Between the legs of a flat-packed toy robot the shell is open, and this part closes both inner leg sides and the crotch, keeps the legs' front and back apart, and carries a 29 g battery pack on top. All in mm from the centre line, the chest's face and the table: the legs start 17.5 out, their front sheet's inner face is at 1 and the back sheet's at 39, they stand on soles at 1, and the pack rests at 93. Hooks 10 wide and 1 thick come forward from the back sheet, 24 out at heights 20 and 70, and slide down 5 to lock; a child fits it without glue, and 10,000 are needed a year.

The part has to span front to back, stand on the soles and be caught by hooks that already exist. One strip of 1 mm card does this, die-cut and creased, with the crotch left flat and a wall folded down at each side.

The walls run from the soles at 1 mm up to the crotch, so the battery's 0.3 N goes straight down through them. The crotch's top lies at 93 mm.

Each wall has an 11 mm lip at front and rear. The front lip lies behind the leg's front sheet and needs no lock, since the part is shut in between front and back. The rear lip has two slots, 2 mm wide for a 1 mm hook, since the hook's fold out of the back sheet, 2 mm in outer radius, lies within the lip's thickness and needs that room; after the 5 mm slide the hook's neck seats on the slot's end.

The lips stop 3 mm below the top of the walls, which leaves the crotch's creases free to fold.

The part in FreeCAD (millimetres):

```python
"""Leg liner. The crotch and the inner walls of both legs."""

import math

import FreeCAD as App
import Part
from FreeCAD import Vector

T = 1
CREASE_R = T  # inside a fold
FOLD = CREASE_R + T  # outside a fold
PLAY = 0.3  # between two sheets that slide past each other
TIGHT = 0.1  # where a lock seats
RELIEF = 3  # the narrowest waste beside a tab or prong
HOOK = 10
SLIDE = 5
LIP = 11  # how far the lips reach from the leg's inner edge; only the rear ones are slotted
TAB_INSET = 6  # from a sheet's edge to its folded hooks
TUCK_R = 5
BODY_D = 40
CROTCH_Z, LEG_GAP = 92, 35
BACK_Y = BODY_D - T
LINER_HOOKS = (20, 70)
X, Y, Z = Vector(1, 0, 0), Vector(0, 1, 0), Vector(0, 0, 1)


def panel(x0, x1, y0, y1, z0, z1):
    """A flat sheet between its faces."""
    return Part.makeBox(x1 - x0, y1 - y0, z1 - z0, Vector(x0, y0, z0))


def hook_slot(x, z):
    """The slot in the rear lip for a hook whose nose points down; the neck seats on its end."""
    return panel(x - FOLD / 2, x + FOLD / 2, BACK_Y - T, BACK_Y, z - HOOK / 2, z + HOOK / 2 + SLIDE + PLAY)


def crease(corner, length, one, other):
    """A square fold. corner: the middle of its outer edge, as if it were sharp; one, other: the ways in which the two panels leave it."""
    axis = one.cross(other)
    center = corner + (one + other) * FOLD - axis * (length / 2)
    middle = (one + other) * math.sqrt(0.5)
    outer = Part.Arc(center - one * FOLD, center - middle * FOLD, center - other * FOLD)
    inner = Part.Arc(center - other * CREASE_R, center - middle * CREASE_R, center - one * CREASE_R)
    profile = Part.Wire([
        outer.toShape(),
        Part.makeLine(center - other * FOLD, center - other * CREASE_R),
        inner.toShape(),
        Part.makeLine(center - one * CREASE_R, center - one * FOLD),
    ])
    return Part.Face(profile).extrude(axis * length)


gap, wall_top = LEG_GAP / 2, CROTCH_Z - CREASE_R
lip_top = wall_top - RELIEF


def lip(y):
    """A lip from y to y + T; its two outer corners are rounded."""
    sheet = panel(gap + FOLD, gap + LIP, y, y + T, T, lip_top)
    corners = [e for e in sheet.Edges
               if abs(e.CenterOfMass.x - (gap + LIP)) < 1e-4 and abs(e.Length - T) < 1e-4]
    return sheet.makeFillet(TUCK_R, corners)


crotch = panel(0, gap - CREASE_R, T, BACK_Y, CROTCH_Z, CROTCH_Z + T)
crotch_crease = crease(Vector(gap + T, BODY_D / 2, CROTCH_Z + T), BODY_D - 2 * (T + FOLD), -X, -Z)
wall = panel(gap, gap + T, T + FOLD, BACK_Y - FOLD, T, wall_top)

front_crease = crease(Vector(gap, T, (T + lip_top) / 2), lip_top - T, Y, X)
front_lip = lip(T)  # lip behind the leg's front

back_crease = crease(Vector(gap, BACK_Y, (T + lip_top) / 2), lip_top - T, -Y, X)
back_lip = lip(BACK_Y - T)  # lip for the back's hooks
for z in LINER_HOOKS:
    back_lip = back_lip.cut(hook_slot(gap + TAB_INSET + T - TIGHT, z))

half = crotch.multiFuse([crotch_crease, wall, front_crease, front_lip, back_crease, back_lip]).removeSplitter()
liner = half.fuse(half.mirror(Vector(0, 0, 0), X)).removeSplitter()

result = liner
Part.show(result)
```
